Two micro servos stand side by side in this plate and work a linkage in front of it. Their output axes are 48.6 mm apart and level; from that level, each upright 22.8 x 12.2 mm case has its middle 5.3 mm lower, and its ears, 1.9 mm thick, lie on the front face with screws 28 mm apart, thread 2 x 8 mm. Each lead, three 1.1 mm wires side by side and so 3.3 mm wide, leaves the top of the case 17 mm behind the ears, 4 mm short of the case's back, and the servo must go in from the front with its lead attached. Behind, on the centre line, an arm offers a tenon 22.5 mm wide, 20 mm high and 1.5 mm long, centred 5.6 mm above the axes. A servo stalled in mid-travel gives 0.18 N m and 14 N at a point 22.5 mm ahead of the face. A hundred plates a year, for 50 °C air.

Getting the lead through is the awkward requirement. The windows are 24.6 mm long against a 22.8 mm case, so a servo hooks in lead first at a tilt and then swings straight. The two upper screw bosses are open toward the window by a 4.4 mm notch, which lets the lead past.

The plate is PETG, 4 mm thick, printed on its front face. That gives the ears a smooth seat and leaves the bosses and the mortise facing up, without supports.

Under a 1.9 mm ear, an 8 mm screw reaches 6.1 mm deep, so bosses add 2.6 mm behind the plate. The lower two surround the points; the upper two, open toward the window, only shield them, and there the screws hold in the plate's 4 mm alone. The pilots are 1.6 mm for a thread that cuts its own way. Only 0.9 mm of plastic separates each pilot from its window, and 0.6 mm at the front chamfer, so the screws must be driven gently.

The arm's tenon is glued in a mortise 1.6 mm deep, with 0.1 mm a side for the glue.

CAD program (CadQuery, mm):

```python
"""Servo plate. Origin: the middle of the front face's lower edge; x runs forward, z up.
SERVO_Z, PLATE_Z and TENON_Z are heights from a level 17 mm below that edge."""

import cadquery as cq

LEFT, RIGHT = -1, 1
SIDES = (LEFT, RIGHT)
GLUE_GAP = 0.1  # a side, in glued seats
LEAD_IN = 0.4
SMALL_LEAD_IN = 0.3  # on thin walls
SERVO_L = 22.8
SERVO_W = 12.2
SERVO_MID = (SERVO_W - SERVO_L) / 2  # middle of the case, from the output axis
SERVO_Y = 24.3
SERVO_Z = 42.4
PLATE_W = 80
PLATE_H = 45
PLATE_T = 4
PLATE_Z = 17  # lower edge
WINDOW_W = 12.7
WINDOW_L = 24.6  # long enough to hook the case in at a tilt, lead first
EAR_PILOT = 1.6
PILOT_PITCH = 28  # micro servo mounting
BOSS_D = 7  # on the back, round the ear screws' points
BOSS_H = 2.6
LEAD_NOTCH = 4.4  # for the lead, in each upper boss
ARM_W = 22.5
TENON_H = 20  # into the back of the plate
TENON_T = 1.5
TENON_Z = 48  # middle


def ear_pilots():
    """Along the servo, from its output axis."""
    return [SERVO_MID - PILOT_PITCH / 2, SERVO_MID + PILOT_PITCH / 2]


axis_z = SERVO_Z - PLATE_Z
back = cq.Plane.named("YZ", origin=(-PLATE_T, 0, 0))
pilots = [(side * SERVO_Y, axis_z + at) for side in SIDES for at in ear_pilots()]

plate = cq.Workplane(back).box(PLATE_W, PLATE_H, PLATE_T, centered=(True, False, False))

# mortise for the arm
mortise = (
    cq.Workplane(back)
    .center(0, TENON_Z - PLATE_Z)
    .rect(ARM_W + 2 * GLUE_GAP, TENON_H + 2 * GLUE_GAP)
    .extrude(TENON_T + GLUE_GAP)
)
plate = plate.cut(mortise)
mouth = plate.faces("<X").val().innerWires()[0]
plate = plate.newObject(mouth.Edges()).chamfer(LEAD_IN)

# screw bosses; the upper ones are hoods, open toward the case for its lead
bosses = cq.Workplane(back).pushPoints(pilots).circle(BOSS_D / 2).extrude(-BOSS_H)
notches = (
    cq.Workplane(back)
    .pushPoints([(y, z - BOSS_D / 2) for y, z in pilots[1::2]])
    .slot2D(BOSS_D + LEAD_NOTCH, LEAD_NOTCH, 90)
    .extrude(-BOSS_H)
)
plate = plate.union(bosses.cut(notches))

windows = (
    cq.Workplane("YZ")
    .pushPoints([(side * SERVO_Y, axis_z + SERVO_MID) for side in SIDES])
    .rect(WINDOW_W, WINDOW_L)
    .extrude(-PLATE_T - BOSS_H)
)
pilot_holes = (
    cq.Workplane("YZ")
    .pushPoints(pilots)
    .circle(EAR_PILOT / 2)
    .extrude(-PLATE_T - BOSS_H)
)
plate = plate.cut(windows).cut(pilot_holes)

rims = [w for w in plate.faces(">X").val().innerWires() if w.Length() > WINDOW_L]
plate = plate.newObject([e for w in rims for e in w.Edges()]).chamfer(SMALL_LEAD_IN)

result = plate
```
